This is the beam that carries the cross axis between two columns. Datum: the middle of its front face; x right, y up, z forward.

- Columns at x = ±170: M5 screws at y = ±50, z = -6 and -30; 4 mm dowels at z = -18.
- Two 12 mm rails, 300 long, at y = ±30, centred on x = 16, with M3 holes at 25 pitch.
- Motor behind the face at x = -140: 56.4 square, pilot 38.1, M5 on 47.14 square.
- Idler at x = 145 on a bar 51 x 12 x 6, flush with the face. The bar reaches from x = 109 to 160. It shifts 3 each way, drawn by an M3 screw from the right end at z = -3.5 and locked by two M3 from behind at x = 117 and 131.
- Home switch at x = -144, y = 30: M3 at 17 pitch, one above the other, lead to the rear through a 4.2 hole at y = 34.
- A sheet housing slides on from behind; its standoffs bear at y = ±55, z = -5.

The head weighs 60 N, acting up to 123 ahead. Behind, 92 is free. 400 a year.

Nearly everything precise sits on one face, so I want a section that needs little machining elsewhere. An extruded 6063-T6 channel, 110 high and 36 deep, gives that. It is sawn just over 340, and rail seats, pilot, pocket and the face's threads are milled in one clamping. Each end takes one more, in which it is milled square and to length and gets its threads and dowel holes.

The web is 8 thick, which leaves 2 under the idler bar's 6 mm pocket. The flanges are 10 thick, so the M5 threads and dowels fit in their ends, and 36 deep for three holes at 12 pitch. Between them 90 is clear for the motor. Each rail lies in a groove 1 deep and 1 wider than the rail, and is pushed against one shoulder for alignment.

An open channel twists more than a tube: 7.4 N m turns mid-span by about 0.0006 rad. A tube would shut out the motor. The flanges' rear edges have a 1.5 lead-in that lifts the housing's standoffs as it slides on. The finish is black anodising, masked where needed.

The part in CadQuery (millimetres):

```python
"""Backbone. Origin: the middle of its front face; x (u) runs right, y (v) up and z (w) forward."""

import cadquery as cq

COLUMN_IN = 170
BACKBONE_H, BACKBONE_DEPTH, BACKBONE_FLANGE = 110, 36, 10
BACKBONE_BOLTS, BACKBONE_DOWEL = (6, 30), 18  # behind the front face
REST_LEAD_IN = 1.5  # on the backbone's flanges: it lifts the standoffs as the housing slides on
HEAD_X = -84
BED_T = 8
RAIL_SINK, RAIL_ROOM, RAIL_SEAT_R = 1, 1, 5  # each rail lies in a milled groove, pushed against the shoulder at -v
TENSION_W, TENSION_T, TENSION_L, TENSION_R, TENSION_NOSE, TENSION_TRAVEL, TENSION_SCREWS = 12, 6, 51, 3, 15, 3, (14, 28)
TENSION_POCKET = TENSION_L + 2 * TENSION_TRAVEL, TENSION_W + 0.4
TENSION_SLOT = TENSION_SCREWS[1] - TENSION_SCREWS[0] + 2 * TENSION_TRAVEL + 3.4, 3.4
JACK_W = -3.5
JACK_CLEAR, JACK_HEAD = 3.4, 6.72  # M3, flush
PILOT_PLAY, PILOT_LEAD_IN = 0.1, 0.5
SWITCH_HOLES = 17
SWITCH_LEAD = 4
LEAD_HOLE = 4.2
FLAG_L = 20
DOWEL_D = 4
DOWEL_IN = 7

# The x axis
CAR_L = 82
RAIL_W, RAIL_PITCH = 12, 25
RAILS, RAIL_MID, RAIL_L = (-30, 30), 16, 300
MOTOR_BOLTS, MOTOR_PILOT = 47.14, 38.1  # NEMA 23
MOTOR_U, IDLER_U = -140, 145
SWITCH_V = 30
SWITCH_U = HEAD_X - (CAR_L / 2 + FLAG_L - 1)

BACKBONE_V = (BACKBONE_H - BACKBONE_FLANGE) / 2
TOP = cq.Workplane("XY")


def backbone_section():
    """The extruded channel, as v and w."""
    a, b = BACKBONE_H / 2, BACKBONE_H / 2 - BACKBONE_FLANGE
    half = [(a, 0), (a, REST_LEAD_IN - BACKBONE_DEPTH), (a - REST_LEAD_IN, -BACKBONE_DEPTH), (b, -BACKBONE_DEPTH), (b, -BED_T - 1), (b - 1, -BED_T)]
    return [(-v, w) for v, w in half] + half[::-1]


def pocket(u, v, long, wide, r, depth):
    """A pocket with round corners, sunk from the front face."""
    return cq.Workplane("XY").center(u, v).rect(long, wide).extrude(-depth).edges("|Z").fillet(r)


part = cq.Workplane("YZ").polyline(backbone_section()).close().extrude(COLUMN_IN, both=True)

# The rails' seats and screws
for v in RAILS:
    part = part.cut(pocket(RAIL_MID, v + RAIL_ROOM / 2, RAIL_L + 2 * RAIL_SEAT_R, RAIL_W + RAIL_ROOM, RAIL_SEAT_R, RAIL_SINK))
count = int((RAIL_L - 10) // RAIL_PITCH) + 1
rail_holes = [(RAIL_MID + (k - (count - 1) / 2) * RAIL_PITCH, v) for v in RAILS for k in range(count)]
part = part.copyWorkplane(TOP).pushPoints(rail_holes).hole(3, BED_T)

# The switch
switch_holes = [(SWITCH_U, SWITCH_V + s * SWITCH_HOLES / 2) for s in (-1, 1)]
part = part.copyWorkplane(TOP).pushPoints(switch_holes).hole(3, BED_T)
part = part.copyWorkplane(TOP).pushPoints([(SWITCH_U, SWITCH_V + SWITCH_LEAD)]).hole(LEAD_HOLE, BED_T)

# The motor's pilot and screws
underside = cq.Workplane(cq.Plane(origin=(MOTOR_U, 0, -BED_T), xDir=(1, 0, 0), normal=(0, 0, -1)))
pilot = MOTOR_PILOT + PILOT_PLAY
part = part.copyWorkplane(underside).pushPoints([(0, 0)]).cskHole(pilot, pilot + 2 * PILOT_LEAD_IN, 90, BED_T)
motor_holes = [(MOTOR_U + i * MOTOR_BOLTS / 2, j * MOTOR_BOLTS / 2) for i in (-1, 1) for j in (-1, 1)]
part = part.copyWorkplane(TOP).pushPoints(motor_holes).hole(5, BED_T)

# The tension bar's pocket, slot and jack screw
part = part.cut(pocket(IDLER_U - (TENSION_L / 2 - TENSION_NOSE), 0, *TENSION_POCKET, TENSION_R, TENSION_T))
part = part.cut(cq.Workplane("XY").center(IDLER_U - sum(TENSION_SCREWS) / 2, 0).slot2D(*TENSION_SLOT).extrude(-BED_T))
jack = cq.Workplane("YZ", origin=(COLUMN_IN, 0, JACK_W))
part = part.copyWorkplane(jack).pushPoints([(0, 0)]).cskHole(JACK_CLEAR, JACK_HEAD, 90, COLUMN_IN - IDLER_U)

# Bolts and pressed dowels in both ends
for s in (-1, 1):
    end = cq.Workplane(cq.Plane(origin=(s * COLUMN_IN, 0, 0), xDir=(0, s, 0), normal=(s, 0, 0)))
    bolts = [(v, -w) for v in (-BACKBONE_V, BACKBONE_V) for w in BACKBONE_BOLTS]
    dowels = [(v, -BACKBONE_DOWEL) for v in (-BACKBONE_V, BACKBONE_V)]
    part = part.copyWorkplane(end).pushPoints(bolts).hole(5, 15)
    part = part.copyWorkplane(end).pushPoints(dowels).cskHole(DOWEL_D - 0.02, DOWEL_D + 0.6, 90, DOWEL_IN + 2)

result = part
```
